We need the output shaft of a small right-angle gear motor, 20,000 a year. Measure along its axis from the gear case's middle, plus towards the driven end.

- Two 6206 ball bearings (30 x 62 x 16), inner faces at +25.5 and -25.5.
- Ring gear: 30 mm bore, hub from -20.5 to +1.5, with an 8 x 7 x 20 key centred at -9.5. It is fitted from the minus end. A loose 5 mm ring fills the space to the bearing.
- Lip seal for a 30 mm shaft, from +44.5 to +51.5.
- Driven end 20 k6 x 40, starting at +54.5, with a 6 x 6 x 32 key and an M6 end thread for drawing on sprockets.

It carries 49 Nm in both directions and 2 kN of chain pull at +74.5, at about 24 rpm. Inside is gear oil; outside, dust and splashes.

Leaving notches aside, the worst section is the inner end of the output keyway, 4 mm past the step down to 20 mm. There 2 kN x 16 mm gives about 50 MPa in bending and 49 Nm gives 34 MPa in shear, about 77 MPa combined. Plain C45 carries that easily, so an alloy steel would buy nothing.

The step itself has a 0.6 mm radius at its root. The chain bends it there by 2 kN x 20 mm, 51 MPa, reversed at every turn, so a crack could start in a dead sharp corner. The radius keeps the peak to about 2.3 times that, near 120 MPa, where C45 stands some 250 MPa in reversed bending. The sprocket's bore needs a 1 mm chamfer to clear the radius.

The shaft is turned from 40 mm bar. A 37 mm collar from +1.5 to +25.5 locates the ring gear on one face and the near bearing on the other. Everything else inside is 30 mm, so gear, ring and far bearing go on from the minus end in turn.

The seal runs on the same 30 mm diameter as the near bearing. That track is induction hardened, since a lip with grit under it would groove soft steel, and it is ground together with the seats. The output keyway is 5.98 mm wide, so that it grips its key while the sprocket is off. The M6 thread has a 60 degree mouth.

CAD program (build123d, mm):

```python
"""Output shaft."""

from math import radians, tan
from build123d import *

K6 = 0.01
OUT_BEARING_Y, OUT_SHIM_Y, OUT_CLIP_Y = 25.5, 41.5, 42.5  # distances from the middle: the bearings' inner and outer faces, and the shaft's minus end
SHOULDER_Y, END_LENGTH, RING_KEY_Y = 54.5, 40, 9.5
OUT_KEY_Y = SHOULDER_Y + END_LENGTH / 2
STEP_R = 0.6  # root of the step to the driven end; a 1 mm chamfer in the sprocket's bore clears it


def turned(points):
    """A section of (radius, z) points, revolved about z."""
    with BuildPart() as body:
        with BuildSketch(Plane.XZ):
            Polygon(*points, align=None)
        revolve(axis=Axis.Z)
    return body.part


def rod(plane, d, start, end, draft=0):
    """A round along a plane's normal; with draft it narrows toward its end."""
    return plane * turned([(0, start), (d / 2, start), (d / 2 - abs(end - start) * tan(radians(draft)), end), (0, end)])


def drilled(plane, places, d, depth, core=0):
    """Drilled holes under a plane; with a core size they are tapped, and the drill runs 3 further."""
    r, floor = (core / 2, depth + 3) if core else (d / 2, depth)
    hole = turned([(0, 0), (d / 2, 0), (d / 2, -depth), *([(r, -depth), (r, -floor)] if core else []), (0, -floor - 0.6 * r)])
    return [plane * Pos(place) * hole for place in places]


def keyway(d, z, width, length, depth):
    """DIN 6885 keyway on the +x side of a shaft."""
    with BuildPart() as slot:
        with BuildSketch(Plane.YZ.offset(d / 2 - depth)), Locations((0, z)):
            SlotOverall(length, width, rotation=90)
        extrude(amount=depth + 1)
    return slot.part


RING_HUB = (-20.5, 1.5)
OUTPUT_SHAFT = [(14.2, -OUT_CLIP_Y), (15 + K6 / 2, -OUT_SHIM_Y), (15 + K6 / 2, RING_HUB[1]), (18.5, RING_HUB[1]), (18.5, OUT_BEARING_Y),
                (15 + K6 / 2, OUT_BEARING_Y), (15 + K6 / 2, SHOULDER_Y - 1.5), (14.4, SHOULDER_Y), (10 + K6 / 2, SHOULDER_Y),
                (10 + K6 / 2, SHOULDER_Y + END_LENGTH - 1), (9, SHOULDER_Y + END_LENGTH)]
OUT_KEYWAY, RING_KEYWAY = (20, OUT_KEY_Y, 5.98, 32, 3.5), (30, -RING_KEY_Y, 8, 20, 4)  # 6 P9 grips the output key


def shaft(outline):
    return turned([(0, outline[0][1]), *outline, (0, outline[-1][1])])


with BuildPart() as part:
    add(shaft(OUTPUT_SHAFT))
    step = part.edges().filter_by(GeomType.CIRCLE).filter_by_position(Axis.Z, SHOULDER_Y - 0.1, SHOULDER_Y + 0.1)
    fillet(step.sort_by(SortBy.LENGTH)[0], STEP_R)
    add([keyway(*OUT_KEYWAY), keyway(*RING_KEYWAY)], mode=Mode.SUBTRACT)
    end = Plane.XY.offset(SHOULDER_Y + END_LENGTH)
    add([*drilled(end, [(0, 0)], 6, 16, 5), rod(end, 9.6, 0, -3.2, 30)], mode=Mode.SUBTRACT)  # centre DIN 332 D, M6

result = part.part
```
